A small motor lies on the flat deck of a toy car and has no lugs of its own. This piece holds it down. Datum: the deck's top, under the motor's axis, x square to that axis.

- The motor's can is 8 mm across and 6 mm over its two flats, with corners rounded 0.8 mm. It rests on one flat.
- The deck is 2.5 mm ABS with pilot holes for ST2.2 screws at x = ±10, y = ±2.5. Screw heads are 3.7 mm across.
- The can must be centred on x = 0 without measuring, since its pinion meshes with a gear.
- It must not turn or slide in a pupil's hands.
- A solar panel starts at x = -13.5.
- A hand may press on top with 50 N.
- Fitted with a screwdriver from above; no sharp corners, no rust; 200,000 a year.

The can has to be clamped, so the piece is a hat section in soft DC01 strip, 0.46 mm thick and 10 mm wide, made in a progressive die, then tumbled and zinc plated.

Its channel is 5.7 mm deep over a 6 mm motor. The screws draw the flanges down by the missing 0.3 mm, and the strip bends and takes a set. I estimate a clamping force of 75 N. With friction of 0.2 on two faces, the can slides at 30 N, less once the plastic creeps; that is to be tested.

The channel is 8.2 mm wide, and two shoulders at 45° bear on the can's corners and centre it. A hand's load passes through the top into the can.

Two screws on a diagonal hold it. Each flange has both deck positions pierced at 2.3 mm, and a third hole 2.5 mm nearer the can. At 25 mm overall the piece ends 1 mm before the panel. The flange corners are rounded 2 mm.

CAD program (FreeCAD, mm):

```python
"""Motor strap. A hat section that follows the can; the flanges' seat is z = 0."""

import FreeCAD as App
import Part
from FreeCAD import Vector
from math import cos, radians, sin

GRID = 5
SCREW_HOLE_D = 2.3  # close on the screws, which place the strap, and so the mesh
MOTOR_FLATS = 6
STRAP_L, STRAP_W, STRAP_T = 25, 10, 0.46  # 26 gauge strip
STRAP_CORNER_R = 2
STRAP_SQUEEZE = 0.3  # its channel is this much shallower than the motor: it clamps with 75 N, and the can slips at 30 N
STRAP_CHANNEL_W = 8.2
STRAP_TOP_BEND, STRAP_TOP_R, STRAP_FACET = 45, 0.8, 0.5  # the two shoulders bear on the can's corners and centre it
STRAP_SIDE_R, STRAP_FOOT_R = 3, 0.4
STRAP_HOLES = ((2 * GRID, GRID / 2), (2 * GRID, -GRID / 2), (1.5 * GRID, 0))  # in each flange


def strap_runs():
    """The strap's straight lengths from the middle out: half the top, the wall and the flange."""
    a = radians(STRAP_TOP_BEND)
    half_top = STRAP_CHANNEL_W / 2 - STRAP_TOP_R * sin(a) - STRAP_FACET * cos(a) - STRAP_SIDE_R * (1 - sin(a))
    shoulder = STRAP_TOP_R * (1 - cos(a)) + STRAP_FACET * sin(a) + STRAP_SIDE_R * cos(a)
    wall = MOTOR_FLATS - STRAP_SQUEEZE - shoulder - STRAP_FOOT_R - STRAP_T
    return half_top, wall, (STRAP_L - STRAP_CHANNEL_W) / 2 - STRAP_T - STRAP_FOOT_R


def direction(angle):
    """The unit vector at an angle from +x towards +z."""
    return Vector(cos(radians(angle)), 0, sin(radians(angle)))


half_top, wall, flange = strap_runs()
top = MOTOR_FLATS - STRAP_SQUEEZE

edges = []
for lift in (0, STRAP_T):  # the inner skin, then the outer one
    point, heading = Vector(0, 0, top + lift), 0
    # each straight length, then the radius and the angle of the bend after it
    for length, radius, turn in (
        (half_top, STRAP_TOP_R + lift, -STRAP_TOP_BEND),
        (STRAP_FACET, STRAP_SIDE_R + lift, STRAP_TOP_BEND - 90),
        (wall, STRAP_FOOT_R + STRAP_T - lift, 90),
    ):
        start = point + direction(heading) * length
        edges.append(Part.LineSegment(point, start).toShape())
        side = radius if turn > 0 else -radius
        centre = start + direction(heading + 90) * side
        middle = centre - direction(heading + turn / 2 + 90) * side
        point = centre - direction(heading + turn + 90) * side
        edges.append(Part.Arc(start, middle, point).toShape())
        heading += turn
    edges.append(Part.LineSegment(point, point + direction(heading) * flange).toShape())
edges.append(Part.LineSegment(Vector(0, 0, top), Vector(0, 0, top + STRAP_T)).toShape())
edges.append(Part.LineSegment(Vector(STRAP_L / 2, 0, 0), Vector(STRAP_L / 2, 0, STRAP_T)).toShape())

profile = Part.Face(Part.Wire(Part.sortEdges(edges)[0]))
profile.translate(Vector(0, -STRAP_W / 2, 0))
half = profile.extrude(Vector(0, STRAP_W, 0))
strap = half.fuse(half.mirror(Vector(0, 0, 0), Vector(1, 0, 0))).removeSplitter()

ends = [
    e
    for e in strap.Edges
    if abs(abs(e.CenterOfMass.x) - STRAP_L / 2) < 1e-4 and abs(abs(e.CenterOfMass.y) - STRAP_W / 2) < 1e-4
]
strap = strap.makeFillet(STRAP_CORNER_R, ends)

holes = [
    Part.makeCylinder(SCREW_HOLE_D / 2, STRAP_T, Vector(side * x, y, 0))
    for x, y in STRAP_HOLES
    for side in (1, -1)
]
result = strap.cut(holes)
Part.show(result)
```
